In our flooded thruster motor, one piece must hold the stator and both shaft bearings in line. The magnets run only 0.4 mm outside the stator.

Measure z along the axis from the propeller end of this piece.

- Stator: bore 10, from z = 3 to 15, bonded on from the propeller end. Its coil ends reach z = 17 and leave 14.4 mm clear inside.
- Printed plastic base: 10 mm hole from z = 20 to 34, bonded.
- Bearings: two flanged polymer sleeves, 7 mm outside, 4 mm long in their seat, for a 5 mm shaft. Their 11 mm flanges bear on the end faces, z = 0 and z = 34.

Motor torque is 0.5 N m, and thrust is 36 N either way on the sleeves' flanges. Sea water surrounds it and fills it. Eight per vehicle, 200 a year.

With a 0.4 mm air gap, the stator's seat and the sleeves' bore must share one axis. That decides the process: I turn the 9.96 mm seat and ream the 7 mm bore right through in the same grip. The printed base then plays no part in the air gap. Its end of the tube is 9.8 mm, which leaves 0.1 mm of adhesive all round.

The material is 316, since it is always wet and the wall is only 1.4 mm.

Between the seats stands a collar, 13 mm across and 5 mm long. The stator stops against one side, the base against the other, and it still passes inside the coil ends.

The tube is 34 mm long, so the sleeves' middles are 30 mm apart. Both ends have a 0.3 mm lead-in for pressing the sleeves. The bond sees little: 0.5 N m at 5 mm radius is 100 N on 375 mm², or 0.3 MPa.

CAD program (CadQuery, mm):

```python
"""Bearing tube. Carries the stator and both sleeves on one axis, and so keeps the motor's air gap.

The propeller end lies at z = 4 here, so every z is 4 mm more than in the brief.
"""

import cadquery as cq

SMALL_BREAK = 0.3
BASE_Z = (21, 38)
WEB_Z = (24, 27)
TUBE_END, STATOR_BORE, STATOR_PLAY, TUBE_COLLAR_D = 4, 10, 0.04, 13  # bearing tube
TUBE_SEAT_D = 10
GLUE_PLAY = 0.2
SLEEVE_D = 7
STATOR_Z = (7, 19)


def spun(profile):
    """The section of a turned piece, from its corners (radius, z)."""
    return cq.Workplane("XZ").polyline(profile).close()


STATOR_SEAT_R, TUBE_SHANK_R = (STATOR_BORE - STATOR_PLAY) / 2, (TUBE_SEAT_D - GLUE_PLAY) / 2
TUBE_FRONT = [(STATOR_SEAT_R - SMALL_BREAK, TUBE_END), (STATOR_SEAT_R, TUBE_END + SMALL_BREAK), (STATOR_SEAT_R, STATOR_Z[1]), (TUBE_COLLAR_D / 2, STATOR_Z[1])]
TUBE_BACK = [(TUBE_SHANK_R - SMALL_BREAK, BASE_Z[1]), (TUBE_SHANK_R, BASE_Z[1] - SMALL_BREAK), (TUBE_SHANK_R, WEB_Z[0]), (TUBE_COLLAR_D / 2, WEB_Z[0])]

result = (
    spun([(0, TUBE_END), *TUBE_FRONT, *TUBE_BACK[::-1], (0, BASE_Z[1])])
    .revolve(360, (0, 0, 0), (0, 1, 0))
    .faces(">Z")
    .workplane()
    .hole(SLEEVE_D)
    .edges(cq.selectors.RadiusNthSelector(0))
    .chamfer(SMALL_BREAK)
)
```
